This is the outer tube of a truck crane's telescoping boom. Distances run forward from the boom's pivot, which lies 49 mm below the tube's underside.

- A 60 mm square inner tube slides in it, held by an M12 cross bolt at 245, or 400 further on when run out. Its rear end is then at 495. When it is in, a plate under it begins at 965.
- Lugs with 85 mm long feet are welded underneath, centred at 0 and 317; the jack pushes at 317.
- A sheave on the pivot, 115 mm in diameter and 15 wide, leads a 5 mm rope into the boom from below. The rope leaves it 51 mm above the pivot and climbs as little as 1 in 27.
- A closed post is welded on top at 317, carrying a tie strap 109 mm above the tube's middle.
- Overload: 8.8 kNm at 317, with about 40 kN in the strap.
- 1,500 a year, outdoors.

A 70 × 70 × 4 stock tube in S355 leaves the inner tube 1 mm on each side, enough for paint but not for the weld bead inside ordinary welded tube, which can stand 1 mm high or more. The tube is therefore ordered seamless or with its inside bead removed. The strap takes 40 kN × 0.109 m = 4.4 kNm. The remaining 4.4 kNm over 21 cm³ gives about 210 MPa, and the strap's pull adds 40 MPa of compression.

The tube runs from −45, just behind the first lug's foot, to 935, which is 30 mm short of the inner tube's plate. Run out, the inner tube still has 440 mm of hold.

The sheave reaches up through the floor, so a 20 mm slot is milled from the rear end. At its flattest the rope clears the floor at about 123, and the slot ends at 190. The two 13 mm cross holes lie at mid-height, where bending stress is least. A 4 mm hole under the post vents it during welding.

CAD program (CadQuery, mm):

```python
"""Boom. X runs forward from the pivot; Z = 0 is the tube's middle, 84 mm above the pivot."""

import cadquery as cq

BOLT_HOLE = 13
BOOM = 70
BOOM_WALL = 4
BOOM_R = 6
BOOM_REAR = -45
BOOM_FRONT = 935
RAM_AT, PIN_AT, TRAVEL = 317, 245, 400
SHEAVE_SLOT_W, SHEAVE_SLOT_END = 20, 190  # clears the mast sheave and the rope
VENT = 4  # lets the air out of the post as it is welded


def box_section(size, wall, r, length):
    outer = cq.Workplane("YZ").rect(size, size).extrude(length).edges("|X").fillet(r)
    inner = (
        cq.Workplane("YZ")
        .rect(size - 2 * wall, size - 2 * wall)
        .extrude(length)
        .edges("|X")
        .fillet(r - wall)
    )
    return outer.cut(inner)


boom = box_section(BOOM, BOOM_WALL, BOOM_R, BOOM_FRONT - BOOM_REAR).translate((BOOM_REAR, 0, 0))

pin_holes = (
    cq.Workplane("XZ")
    .pushPoints([(PIN_AT, 0), (PIN_AT + TRAVEL, 0)])
    .circle(BOLT_HOLE / 2)
    .extrude(BOOM, both=True)
)
sheave_slot = (
    cq.Workplane("XY")
    .center(BOOM_REAR, 0)
    .slot2D(2 * (SHEAVE_SLOT_END - BOOM_REAR), SHEAVE_SLOT_W)
    .extrude(-BOOM)
)
vent = cq.Workplane("XY").center(RAM_AT, 0).circle(VENT / 2).extrude(BOOM)  # vents the post

result = boom.cut(pin_holes).cut(sheave_slot).cut(vent)
```
